Top of a steering servo's gearbox, which also carries the mounting ears. Datum: centre of its lower rim, z up.
- Sits on a deck of 35 × 15 mm, whose lip, 13.3 wide and 0.8 high, enters it.
- Deck dowels, 1.4 mm across and 2.6 high, at (15.8, 2.9) and (−15.8, −2.9); the two pieces shrink apart by up to 0.15 mm.
- Ball bearing 10 × 2.5 at x = 8.2, lower face z = 7.6, side load 115 N, briefly 240 N; its 6 mm shaft passes out above.
- Brass bushes, 3 × 1.5 with a waist, at x = −0.14 and −6.14, lower faces z = 7.4; up to 62 N.
- Wheels inside: 13 mm across to z = 4.7 at x = 8.2; 9.9 mm to z = 7.2 at x = −0.14; 9.3 mm to z = 1.3 and 6.8 mm to z = 4.7 at x = −6.14.
- Four 1.7 mm screws from below at (±15.4, ±5.4), tips at z = 3.8.
- Mounting face z = 2; four 4 mm holes on 42.4 × 7.4.
- A horn turns above z = 11.5.
- Flat top for a label; 20,000 a year.

Bearing and bushes fix the gear centres, so they must all sit in one piece that keeps its size. PBT with 30% glass takes up little water. It is moulded round the two bushes, whose waists lock them in.

Only the middle needs full height. A crown 12.2 mm wide rises to z = 10.7 over bearing and bushes, with a collar to 10.9 round the shaft, while the shoulder falls to 5.5 at the motor end. Walls are 0.8 mm and the roof 1 mm, or 0.8 mm over the bearing's outer ring.

The bearing's seat is 9.975 mm for a light press. At 240 N it sees 240 / (10 × 2.5) = 9.6 MPa. A shallow relief above keeps the roof off the inner ring.

One dowel gets a round hole. The other gets a slot that points at it and gives 0.15 mm each way, so shrinkage cannot bind them. The screws form their own threads in 1.4 mm pilots, 3.8 mm deep into the plastic. The ears are 2.4 mm thick, and their holes are slotted out to the tips.

The model, in CadQuery:

```python
"""Gear cover. Here z = 0 is the underside of the servo, so the lower rim lies at z = 18.3; x and y are as in the brief."""

from math import radians, tan
import cadquery as cq

LENGTH, WIDTH, HEIGHT = 35, 15, 29.2
CORNER = 0.8
DRAFT = 0.5
DECK_Z = 15.4
COVER_Z = 18.3
SEAM = 0.15  # chamfer on both sides of the upper seam
SCREW_X, SCREW_Y = 15.4, 5.4
SCREW_SEAT = 1.1
SCREW_L = 21
SCREW_PILOT = 1.4
POST_R = 1.9  # corner posts round the screws
LEAD_IN = 0.3
CENTRES = [6.75, 6, 6, 8.34]
OUTPUT_X = 8.2
MIDDLE_X = OUTPUT_X - CENTRES[3]
END_X = MIDDLE_X - CENTRES[2]
WHEEL_W = [1, 1.2, 2.25]
PINION_L = [1.7, 2.5, 3.4]
THRUST_L = 0.1
END_PLAY = 0.2  # along each axis in all
PLASTIC_PRESS = 0.025
BUSH_D = 3
BUSH_L = 1.5
BUSH_WAIST_D, BUSH_WAIST_Z, BUSH_WAIST_W = 2.5, 0.5, 0.5  # the groove that keys a bush into its moulding
BUSH_BOSS_R = 2.3
EDGE_BREAK = 0.1
SMALL_LEAD_IN = 0.15
LENGTH_PLAY = 0.15  # deck and cover shrink apart: each way in the slot of the motor end's dowel, and at the lip's ends and corners
DOWEL_X = 15.8
DOWEL_Y = 2.9
DOWEL_D = 1.4
DOWEL_H = 2.6
DOWEL_BOSS_R = 1.4
FIRST_Z = DECK_Z + BUSH_L + END_PLAY / 4
FIRST_SEAT_L = WHEEL_W[0] + THRUST_L / 2
THIRD_Z = FIRST_Z + FIRST_SEAT_L + PINION_L[0] + END_PLAY / 4 + THRUST_L
COVER_BUSH_Z = THIRD_Z + PINION_L[2] + WHEEL_W[2] + THRUST_L + END_PLAY / 2
UPPER_BEARING = (6, 10, 2.5)
UPPER_Z = 25.9
EAR_TIP, EAR_Z, EAR_T = 24, 20.3, 2.4
MOUNT_X, MOUNT_Y, MOUNT_D, MOUNT_SLOT = 21.2, 3.7, 4, 2.1  # takes the standard mini servo grommet
SHOULDER = [(9, 27.7), (-3, 26.1), (-LENGTH / 2, 23.8)]  # where the shoulder starts to fall, turns and ends
CROWN_W, CROWN_TOP, CROWN_END, CROWN_FALL, CROWN_CORNER = 12.2, 29, -16, 3.9, 5
COLLAR_D, SHAFT_HOLE = 10.4, 6.3
COVER_WALL, ROOF, RELIEF_D, RELIEF_H = 0.8, 1, 7.6, 0.1  # the relief clears the upper bearing's inner ring
BLEND, ROOT_R, SHOULDER_R = 0.4, 0.3, 1.1
CORNERS = [(sx, sy) for sx in (-1, 1) for sy in (-1, 1)]
SCREWS = [(sx * SCREW_X, sy * SCREW_Y) for sx, sy in CORNERS]
DOWELS = [(side * DOWEL_X, side * DOWEL_Y) for side in (-1, 1)]


def level(z):
    return cq.Workplane("XY", origin=(0, 0, z))


def rounded(length, width):
    return cq.Sketch().rect(length, width).vertices().fillet(CORNER)


def corner_pads(x, y, radius):
    """Four pads that fill the case's corners beyond x and y."""
    size = 10
    return (
        cq.Sketch()
        .rarray(2 * x + size, 2 * y + size, 2, 2)
        .rect(size, size)
        .reset()
        .vertices()
        .fillet(radius)
    )


def turned(points):
    """A round piece, from the (radius, height) corners of its section."""
    return cq.Workplane("XZ").polyline(points).close().revolve(360, (0, 0, 0), (0, 1, 0))


def seat(d, depth, lead_in):
    """A flat-bottomed hole with a chamfered mouth, from z = 0 up."""
    return turned([(0, 0), (d / 2 + lead_in, 0), (d / 2, lead_in), (d / 2, depth), (0, depth)])


def coved_bar(x, z, radius, sx, sz, half_width):
    """A square bar along y, hollowed by a round on the side that sx and sz point to."""
    section = (
        cq.Sketch()
        .rect(2 * radius, 2 * radius)
        .push([(sx * radius, sz * radius)])
        .circle(radius, mode="s")
        .reset()
    )
    return cq.Workplane("XZ", origin=(x, half_width, z)).placeSketch(section).extrude(2 * half_width)


def under_shoulder(drop=0.0):
    """All that lies under the cover's falling shoulder."""
    start, turn, end = [(x, z - drop) for x, z in SHOULDER]
    return (
        cq.Workplane("XZ", origin=(0, WIDTH, 0))
        .moveTo(end[0] - 1, end[1])
        .lineTo(end[0] - 1, 0)
        .lineTo(LENGTH, 0)
        .lineTo(LENGTH, start[1])
        .lineTo(*start)
        .tangentArcPoint(turn, relative=False)
        .tangentArcPoint(end, relative=False)
        .close()
        .extrude(2 * WIDTH)
    )


def crown(inset=0.0):
    """The raised top: round about the output, curving down at the motor end."""
    half, end, top = CROWN_W / 2 + 0.05 - inset, CROWN_END + inset, CROWN_TOP - inset
    corner = CROWN_CORNER - inset
    side = (
        cq.Workplane("XY")
        .box(LENGTH, 2 * WIDTH, HEIGHT, centered=(False, True, False))
        .edges("|Y and <X and >Z")
        .fillet(CROWN_FALL - inset)
        .translate((end + EDGE_BREAK, 0, top - HEIGHT))
    )
    return (
        level(EAR_Z + EAR_T)
        .moveTo(OUTPUT_X, -half)
        .threePointArc((OUTPUT_X + half, 0), (OUTPUT_X, half))
        .lineTo(end + corner, half)
        .tangentArcPoint((end, half - corner), relative=False)
        .lineTo(end, corner - half)
        .tangentArcPoint((end + corner, -half), relative=False)
        .close()
        .extrude(HEIGHT - EAR_Z - EAR_T, taper=DRAFT)
        .intersect(side)
    )


def cover_room():
    """The gear room inside the cover"""
    lean = (UPPER_Z - COVER_Z) * tan(radians(DRAFT))
    posts = (
        level(UPPER_Z)
        .placeSketch(corner_pads(SCREW_X - POST_R - lean, SCREW_Y - POST_R - lean, POST_R + lean))
        .extrude(COVER_Z - UPPER_Z, taper=DRAFT)
    )
    dowel_bosses = (
        level(UPPER_Z)
        .pushPoints(DOWELS)
        .circle(DOWEL_BOSS_R + lean)
        .extrude(COVER_Z - UPPER_Z, taper=DRAFT)
    )
    hollow = (
        level(COVER_Z)
        .rect(LENGTH - 2 * COVER_WALL, WIDTH - 2 * COVER_WALL)
        .extrude(UPPER_Z - COVER_Z, taper=DRAFT)
        .cut(posts)
        .cut(dowel_bosses)
        .intersect(under_shoulder(ROOF))
    )
    height = HEIGHT - UPPER_Z
    foot = (False, True, False)
    attic = (
        crown(ROOF)
        .cut(level(UPPER_Z).center(OUTPUT_X, 0).circle(UPPER_BEARING[1] / 2 + ROOF).extrude(height))
        .cut(level(UPPER_Z).center(OUTPUT_X, 0).box(LENGTH, WIDTH, height, centered=foot))
        .cut(level(UPPER_Z).pushPoints([(MIDDLE_X, 0), (END_X, 0)]).circle(BUSH_BOSS_R).extrude(height))
        .cut(level(UPPER_Z).center(END_X, 0).box(OUTPUT_X - END_X, ROOF, height, centered=foot))
    )
    return hollow.union(attic)


def dowel_slot():
    """Takes the dowel at the motor end; it points along x, at the round hole beside the output."""
    plane = cq.Plane(origin=(*DOWELS[0], COVER_Z), xDir=(*DOWELS[1], 0), normal=(0, 0, 1))
    mouth_d = DOWEL_D + 2 * SMALL_LEAD_IN
    mouth = (
        cq.Workplane(plane)
        .slot2D(2 * LENGTH_PLAY + mouth_d, mouth_d)
        .extrude(SMALL_LEAD_IN, taper=45)
    )
    return (
        cq.Workplane(plane)
        .slot2D(2 * LENGTH_PLAY + DOWEL_D, DOWEL_D)
        .extrude(DOWEL_H + LEAD_IN)
        .union(mouth)
    )


def bush_body():
    """z = 0 is the face that the gear runs on."""
    r, waist_r, waist_top = BUSH_D / 2, BUSH_WAIST_D / 2, BUSH_WAIST_Z + BUSH_WAIST_W
    return turned([
        (0, 0), (r, 0), (r, BUSH_WAIST_Z), (waist_r, BUSH_WAIST_Z),
        (waist_r, waist_top), (r, waist_top), (r, BUSH_L), (0, BUSH_L),
    ])


plan = rounded(LENGTH, WIDTH)
body = (
    level(EAR_Z)
    .placeSketch(plan)
    .extrude(HEIGHT - EAR_Z, taper=DRAFT)
    .union(level(EAR_Z).placeSketch(plan).extrude(COVER_Z - EAR_Z))
    .intersect(under_shoulder())
)
body = (
    body.edges()
    .filter(
        lambda e: e.BoundingBox().zmin > EAR_Z + EAR_T
        and not (e.geomType() == "LINE" and abs(e.Center().y) < 0.1 and abs(e.Center().x) < SCREW_X)
    )
    .fillet(BLEND)
)
body = body.faces("<Z").edges().chamfer(SEAM)
body = body.cut(coved_bar(LENGTH / 2, SHOULDER[0][1], SHOULDER_R, -1, -1, WIDTH))

# The crown, blended into the shoulder
raised = (
    crown()
    .edges()
    .filter(
        lambda e: (abs(e.Center().y) > 0.1 or e.Center().x > OUTPUT_X)
        and e.BoundingBox().zmin > EAR_Z + EAR_T + 0.1
    )
    .fillet(BLEND)
)


def at_crown_foot(edge):
    """True for the edges where the crown meets the shoulder."""
    middle = cq.Vertex.makeVertex(*edge.positionAt(0.5).toTuple())
    return all(middle.distance(piece.val()) < 0.01 for piece in (body, raised))


cover = body.union(raised).edges().filter(at_crown_foot).fillet(BLEND)
cover = cover.union(
    level(CROWN_TOP)
    .center(OUTPUT_X, 0)
    .circle(COLLAR_D / 2 + HEIGHT - CROWN_TOP)
    .extrude(HEIGHT - CROWN_TOP, taper=45)
)

# Mounting ears
cover = cover.union(level(EAR_Z).placeSketch(rounded(2 * EAR_TIP, WIDTH)).extrude(EAR_T, taper=DRAFT))
for side in (-1, 1):
    cover = cover.union(
        coved_bar(side * (LENGTH / 2 - EDGE_BREAK / 2), EAR_Z + EAR_T, ROOT_R, side, 1, WIDTH / 2 - CORNER)
    )
cover = cover.cut(
    level(EAR_Z).rarray(2 * MOUNT_X, 2 * MOUNT_Y, 2, 2).circle(MOUNT_D / 2).extrude(EAR_T)
).cut(
    level(EAR_Z)
    .rarray(2 * EAR_TIP, 2 * MOUNT_Y, 2, 2)
    .rect(2 * (EAR_TIP - MOUNT_X), MOUNT_SLOT)
    .extrude(EAR_T)
)

# Gear room, bearing seat, the room of the moulded-in bushes, dowel holes and screw pilots
cover = (
    cover.cut(cover_room())
    .cut(seat(UPPER_BEARING[1] - PLASTIC_PRESS, UPPER_BEARING[2], LEAD_IN).translate((OUTPUT_X, 0, UPPER_Z)))
    .cut(level(UPPER_Z).center(OUTPUT_X, 0).circle(RELIEF_D / 2).extrude(UPPER_BEARING[2] + RELIEF_H))
    .cut(level(UPPER_Z).center(OUTPUT_X, 0).circle(SHAFT_HOLE / 2).extrude(HEIGHT - UPPER_Z))
)
for x in (MIDDLE_X, END_X):
    cover = cover.cut(bush_body().translate((x, 0, COVER_BUSH_Z)))
cover = cover.cut(seat(DOWEL_D, DOWEL_H + LEAD_IN, SMALL_LEAD_IN).translate((*DOWELS[1], COVER_Z)))
cover = cover.cut(dowel_slot())
for x, y in SCREWS:
    depth = (UPPER_Z if x > 0 else SCREW_SEAT + SCREW_L + 0.6) - COVER_Z
    cover = cover.cut(seat(SCREW_PILOT, depth, LEAD_IN).translate((x, y, COVER_Z)))

result = cover
```
